The robot's face needs a dark, smooth cover that hides the electronics but lets two glowing eyes show. Infrared from emitters and to receivers behind it must pass as well.

It fills an opening in the head shell, 58.8 mm wide, 39 high at the sides and 48.8 in the middle, with 2.5 mm corners. Its outside continues the head's double curve. The shell is 1.7 mm thick there. A black carrier is fitted behind it afterwards, with its front 1.5 mm under the head's skin.

A 10 mm start button comes through on the centre line, 16 mm above the middle of the opening. Children poke it, drop it and wipe it, and it travels by parcel post. It must not come out forwards. We build 100,000 a year.

Polycarbonate is chosen for knocks, tinted with a smoke dye that passes infrared, so no sensor holes are needed. The face stays closed except for the button.

The piece is a 1.4 mm skin cut from the head's own curve, so it lies flush, with a 0.1 mm gap to the shell all round. It also stands 0.1 mm clear of the carrier, which traps it from behind.

Against being pulled forwards, a lip 14 mm long on each side hooks about 1.3 mm behind the shell. No screw or glue is then needed on a visible clear part. The button's hole is 10.6 mm, with a 0.6 mm bevel at its outer edge. The thin inner edges at top and bottom are trimmed off. It is injection moulded with its hollow side on the core, and the gate can hide on a lip.

The model, in build123d:

```python
"""Visor. X runs across the face, Y up and Z out of it; the middle of the opening is at x = 0, y = HEAD_Z.

HEAD_Z and BUTTON_Z are heights in the robot, and lie along Y here; BUTTON_Y is a depth, and lies along Z.
"""

import functools
import math
from bisect import bisect
from itertools import accumulate
from build123d import *

FINE_DRAFT = 0.6
HEAD_Z, HEAD_N = 147.5, 2.8
HEAD_ROWS = [(0, 39.6, 31.2), (10, 39.1, 31), (19, 37.8, 30.4), (25.5, 35.9, 29.3), (30, 33.4, 27.6), (33.5, 29.8, 24.6), (36.5, 25.2, 20.8), (38.5, 21, 17.4)]
WINDOW_X, WINDOW_SIDE, WINDOW_TOP = 29.4, 19.5, 24.4  # half width; half height at the corners and in the middle
VISOR_T, VISOR_GAP, VISOR_LIP = 1.4, 0.1, 14
BUTTON_Z = 163.5
BUTTON_D = 10
BUTTON_Y = 38.2
BUTTON_BEVEL = 0.6  # round the button's hole in the visor
CUT, KEEP = Mode.SUBTRACT, Mode.INTERSECT


def slope(angle):
    return math.tan(math.radians(angle))


def symmetric(side):
    """A closed outline from the points of its right side."""
    return [*side, *[(-x, y) for x, y in reversed(side)]]


def pin(d, tip, root, draft=FINE_DRAFT, mode=Mode.ADD):
    """A round post or hole along Z at the current locations: d across at tip, and wider by the draft toward root."""
    long, way = abs(root - tip), Plane((0, 0, tip), x_dir=(0.6, 0.8, 0), z_dir=(0, 0, root - tip))
    add(Solid.make_cone(d / 2, d / 2 + long * slope(draft), long, way) if draft else Solid.make_cylinder(d / 2, long, way), mode=mode)


def bore(d, start, end):
    pin(d, start, end, 0, CUT)


def prism(points, plane, length, both_ways=False):
    with BuildPart() as block:
        with BuildSketch(plane):
            add(Face(Wire.make_polygon(points)))
        extrude(amount=length, dir=plane.z_dir, both=both_ways)
    return block.part


def arch(wide, high, fullness, place):
    """Half a superellipse from +wide over high to -wide, leaning in for draft; place(u, v) puts it in space."""
    lean, count = slope(1.5) * high, 14
    turns = [k * math.pi / 400 for k in range(401)]
    rise = [math.sin(t) ** (2 / fullness) if 0 < k < 400 else 0 for k, t in enumerate(turns)]
    fine = [place((wide - lean * r * (1 - r * r)) * math.copysign(abs(math.cos(t)) ** (2 / fullness), math.cos(t)), high * r) for t, r in zip(turns, rise)]
    run = [0, *accumulate((b - a).length for a, b in zip(fine, fine[1:]))]
    spots = [(bisect(run, s := run[-1] * k / count) - 1, s) for k in range(1, count)]
    points = [fine[0], *(fine[i] + (fine[i + 1] - fine[i]) * ((s - run[i]) / (run[i + 1] - run[i])) for i, s in spots), fine[-1]]
    ways = [(place(-lean, way * high) - place(0, 0)).normalized() * (run[-1] / count) for way in (1, -1)]
    return Edge.make_spline(points, ways, parameters=list(range(count + 1)), scale=False)


def half_section(wide, high, fullness, place):
    return Wire([arch(wide, high, fullness, place), Edge.make_line(place(-wide, 0), place(wide, 0))])


def faired(rows, inset, count):
    """Evenly spaced rows (along, half size, half size) on a spline through these, moved inward square to the surface."""
    curve, moved = Edge.make_spline([Vector(row) for row in rows]), []
    for k in range(count + 1):
        (along, a, b), way = curve @ (k / count), curve % (k / count)
        rates = [way.Y / way.X, way.Z / way.X]
        back = inset * math.sin(math.atan(sum(rates) / 2))
        moved.append((along + back, *(size - inset * math.hypot(1, rate) + rate * back for size, rate in zip((a, b), rates))))
    return moved


def head_section(x, deep, high):
    return half_section(high, deep, HEAD_N, lambda u, v: Vector(x, HEAD_Z + u, v))


@functools.cache
def head(inset=0.0):
    """The front half of the head, or what lies this far under its skin."""
    rows = [(-x, deep, high) for x, deep, high in reversed(HEAD_ROWS[1:])] + HEAD_ROWS
    return Solid.make_loft([head_section(*row) for row in faired(rows, inset, 26)])


def window(inset):
    """The outline of the face, drawn through the head with draft."""
    with BuildPart() as opening:
        for z, less in ((22, inset - 0.15), (42, inset + 0.2)):
            x, side, top = WINDOW_X - less, WINDOW_SIDE - less, WINDOW_TOP - less
            with BuildSketch(Plane.XY.offset(z)) as outline:
                with BuildLine():
                    for way in (1, -1):
                        ThreePointArc((-x, HEAD_Z + way * side), (0, HEAD_Z + way * top), (x, HEAD_Z + way * side))
                        Line((way * x, HEAD_Z - side), (way * x, HEAD_Z + side))
                make_face()
                fillet(outline.vertices(), 2.5 - less)
        loft(ruled=True)
    return opening.part


def visor_lips():
    """Each hooks behind the shell at the side of the face."""
    x = WINDOW_X - VISOR_GAP - 0.05
    section = [(x - 1.2, 33.6), (x, 32.9), (x, 31.3), (x + 1.5, 29.7), (x + 1.5, 28), (x - 1.2, 30.7)]
    return [prism([(side * x, z) for x, z in section], Plane.XZ.offset(-HEAD_Z), VISOR_LIP / 2, True) for side in (1, -1)]


def visor_rim():
    """Takes the sharp inner edge off the top and bottom of the visor."""
    return prism(symmetric([(30, 19), (30, 27.8), (26, 28.6), (20, 29.3)]), Plane.XZ.offset(-HEAD_Z), WINDOW_TOP + 2, True)


with BuildPart() as visor:
    add(head())
    add(window(VISOR_GAP), mode=KEEP)
    add([head(VISOR_T), visor_rim()], mode=CUT)
    add(visor_lips())
    with Locations((0, BUTTON_Z)):
        bore(BUTTON_D + 0.6, 20, 45)
    chamfer(visor.faces().filter_by(GeomType.CYLINDER).sort_by_distance((0, BUTTON_Z, BUTTON_Y))[0].edges().sort_by(SortBy.LENGTH)[-2:].sort_by(Axis.Z)[-1], BUTTON_BEVEL)

result = visor.part
```
